- Function: drives a bicycle's 1/2 × 3/32 in chain. The gearing calls for 52 teeth.
- Datum: the crank's mounting face and the spindle's axis. The teeth's middle plane must lie 2 mm inboard of that face.
- Crank: 22 mm spigot, and five screws on a 20.5 mm radius with 8 mm fitted shanks, which take the torque in shear.
- Guard: a plastic ring outboard of the teeth stands on five 8 mm pillars on a 91 mm radius, 14 degrees round from the crank's screws. Its 3.5 mm screws come from the inboard side. The pillars rest on the same plane as the teeth's outer face.
- Torque: 170 N·m.
- Wet, gritty and oily; the chain wears it.
- Annual need: 30,000.

Wear from the chain and a flat shape point to steel plate: C45, blanked in one stroke and painted black.

The teeth must be 2 mm thick to enter a 3/32 in chain, but the hub wants more. With all five screws sharing, 170 N·m at 20.5 mm is 1.66 kN each; on an 8 mm shank in 3 mm plate that is 69 MPa. So the plate is 3 mm, and everything beyond 86 mm radius is milled to 2 mm from the outer side. That puts the teeth's middle 2 mm inboard of the crank face and gives the guard's pillars their seat.

Five large windows leave arms about 20 mm wide, with 6 mm of metal on each side of the 8.3 mm screw holes. Five small windows fork the arms towards the rim. The webs stay wider than the plate is thick and the corners are rounded, as the punch needs. The bore is 23 mm, clear of the spigot.

CAD program (CadQuery, mm):

```python
"""Chainring. z = 0 is its inboard face and +z points outboard; the crank's mounting face lies on z = 3."""

from math import cos, pi, radians, sin

import cadquery as cq

PITCH = 12.7
RING_TEETH = 52
TEETH_T = 2
RING_ARMS = 5
RING_T, RING_RIM_R = 3, 86  # the plate is thinned to its teeth from the outer side
RING_BORE, RING_SCREW_R, GUARD_SCREW_R, GUARD_SCREW_ANGLE = 23, 20.5, 91, 22
RING_HOLE = 8.3
GUARD_R = (96, 116)


def polar(r, angle):
    return r * cos(radians(angle)), r * sin(radians(angle))


def pitch_radius(teeth):
    return PITCH / 2 / sin(pi / teeth)


def sprocket(teeth):
    """A roller's seat lies on +x."""
    flank = radians(22 + 180 / teeth)
    root = pitch_radius(teeth) - 4 / sin(flank)
    tip = root * sin(flank) / sin(radians(22))
    middle = (root + tip) / 2
    return (
        cq.Workplane("XY")
        .polyline([polar(tip if k % 2 else root, k * 180 / teeth) for k in range(2 * teeth)])
        .close()
        .extrude(RING_T)
        .edges("|Z")
        .filter(lambda e: e.Center().Length > middle)
        .fillet(1)
        .edges("|Z")
        .filter(lambda e: e.Center().Length < root + 0.1)
        .fillet(4)
    )


def chainring_blank():
    chainring = sprocket(RING_TEETH).cut(cq.Workplane("XY").circle(RING_BORE / 2).extrude(RING_T))

    window = (
        cq.Workplane("XY")
        .polyline([(17, 0), (76, -44), (98, 0), (76, 44)])
        .close()
        .extrude(RING_T)
        .edges("<X")
        .fillet(8)
        .edges(">X")
        .fillet(40)
        .edges("<Y or >Y")
        .fillet(24)
    )
    rim_window = (
        cq.Workplane("XY")
        .polyline([(70, 0), (93, -16), (93, 16)])
        .close()
        .extrude(RING_T)
        .edges("|Z")
        .fillet(3)
    )
    for k in range(RING_ARMS):
        chainring = chainring.cut(window.rotate((0, 0, 0), (0, 0, 1), k * 360 / RING_ARMS))
        chainring = chainring.cut(rim_window.rotate((0, 0, 0), (0, 0, 1), (k + 0.5) * 360 / RING_ARMS))

    ring_screws = (
        cq.Workplane("XY")
        .polarArray(RING_SCREW_R, 180 / RING_ARMS, 360, RING_ARMS)
        .circle(RING_HOLE / 2)
        .extrude(RING_T)
    )
    guard_screws = (
        cq.Workplane("XY")
        .polarArray(GUARD_SCREW_R, -GUARD_SCREW_ANGLE, 360, RING_ARMS)
        .circle(3.8 / 2)
        .extrude(RING_T)
    )
    return chainring.cut(ring_screws).cut(guard_screws)


blank = chainring_blank()
room = (
    cq.Workplane("XY")
    .workplane(offset=TEETH_T)
    .circle(GUARD_R[1])
    .circle(RING_RIM_R)
    .extrude(RING_T - TEETH_T)
)

result = blank.cut(room)
```
